This plate joins two welded hanger lugs above it to the outer ring of a slewing bearing below, and carries a forestry head and its stem, 48 kN in all, with shocks. Measured from the bearing's axis, the ring is 434.2 mm inside and 510 mm outside and has 16 M16 threads on a 474 mm circle, at 0, 15, 45 and 75° in each quarter; a 120 mm swivel stem turns in the middle, and a hydraulic motor stands on top, 140 mm out at 0°, with an 82.55 mm pilot and two M12 screws 106.4 mm apart, square to that line. The motor's pinion, 82 mm over its teeth, should come out with it, and 40 plates are needed a year.

The lugs are welded on, so the plate is S355, 25 mm thick and 510 mm round to match the ring. Welding will pull it out of flat, and a slewing ring on a warped seat binds. So the seat is milled after welding, 3 mm deep, and 22 mm of plate remains under the bolt heads. The cut leaves a 434.1 mm spigot that centres the ring's 434.2 mm bore. Four 6.6 mm holes on a 180 mm circle hold the plate down for this cut.

The middle hole is 124 mm, 2 mm clear of the stem all round. The motor's pilot bore is cut right through at 82.55 mm, so the 82 mm pinion lifts out with the motor while the ring stays bolted. The two M12 threads run through the full 25 mm, and the 16 ring bolts pass 17.5 mm holes.

CAD program (build123d, mm):

```python
"""Rotator base."""

import math
from collections import namedtuple
from build123d import *

def sin(degrees): return math.sin(math.radians(degrees))


def cos(degrees): return math.cos(math.radians(degrees))


def tan(degrees): return math.tan(math.radians(degrees))


def ring(radius, count, first=0, centre=(0, 0)): return [(centre[0] + radius * cos(first + 360 * k / count), centre[1] + radius * sin(first + 360 * k / count)) for k in range(count)]


Bore = namedtuple("Bore", "at along d length pitch blind")
PITCH = {3: 0.5, 4: 0.7, 5: 0.8, 6: 1, 8: 1.25, 10: 1.5, 12: 1.75, 16: 2, 18: 1.5}
CLEAR = {3: 3.4, 4: 4.5, 5: 5.5, 6: 6.6, 8: 9, 10: 11, 12: 13.5, 16: 17.5}


def tapped(d, points, thick): return [Bore((*p, thick), (0, 0, -1), d, thick, PITCH[d], False) for p in points]


def drilled(d, points, thick): return [Bore((*p, thick), (0, 0, -1), d, thick, 0, False) for p in points]


def offsets(centre, points): return [(centre[0] + x, centre[1] + y) for x, y in points]


PLAY = 0.1  # a pilot is this much under its bore
FIXTURE = 6.6  # holes by which a large plate is screwed down to have its seats milled
RING_D = 510
RACE_D = 436
BASE_T = 25
MODULE = 5
RING_TEETH = 70
PINION_TEETH = 14
SEAT_DEEP = 3  # the outer ring's seat is milled this deep after welding, and leaves the spigot that centres the ring
RING_PILOT = RACE_D - 2
PINION_X = MODULE * (RING_TEETH - PINION_TEETH) / 2
OUTER_BOLTS = [p for k, p in enumerate(ring(237, 24)) if k % 6 not in (2, 4)]
SAE_A_PILOT, SAE_A_BOLTS = 82.55, [(0, 53.2), (0, -53.2)]  # SAE J744 size A two-bolt motor face
STEM_D = 120


def cut_circles(d, *centres):
    with Locations(*centres):
        Circle(d / 2, mode=Mode.SUBTRACT)


def drill(holes):
    """Cuts drilled and tapped holes; a blind one ends in its tap drill, three pitches deeper, and the drill's point."""
    tools = []
    for h in holes:
        plane = Plane(h.at, z_dir=h.along)
        tools.append(Solid.make_cylinder(h.d / 2, h.length + 3 * (not h.blind), plane.offset(-3 * (not h.blind))))
        if h.blind:
            core, deep = tap_drill(h) / 2, h.length + 3 * h.pitch
            tools += [Solid.make_cylinder(core, deep, plane), Solid.make_cone(core, 0, core / tan(59), plane.offset(deep))]
    for tool in tools:
        add(tool, mode=Mode.SUBTRACT)


def tap_drill(hole): return {8: 6.8, 12: 10.2}.get(hole.d, hole.d - hole.pitch) if hole.pitch else hole.d


BASE_FIXTURE = ring(90, 4, 45)
BASE_HOLES = drilled(CLEAR[16], OUTER_BOLTS, BASE_T) + tapped(12, offsets((PINION_X, 0), SAE_A_BOLTS), BASE_T) + drilled(FIXTURE, BASE_FIXTURE, BASE_T)


def base_blank():
    with BuildPart() as piece:
        with BuildSketch():
            Circle(RING_D / 2)
            cut_circles(STEM_D + 4, (0, 0))
            cut_circles(SAE_A_PILOT, (PINION_X, 0))
        extrude(amount=BASE_T)
    return piece.part


with BuildPart() as piece:
    add(base_blank())
    with BuildSketch():
        Circle(RING_D / 2)
        Circle((RING_PILOT + PLAY) / 2, mode=Mode.SUBTRACT)
    extrude(amount=SEAT_DEEP, mode=Mode.SUBTRACT)
    drill(BASE_HOLES)

result = piece.part
```
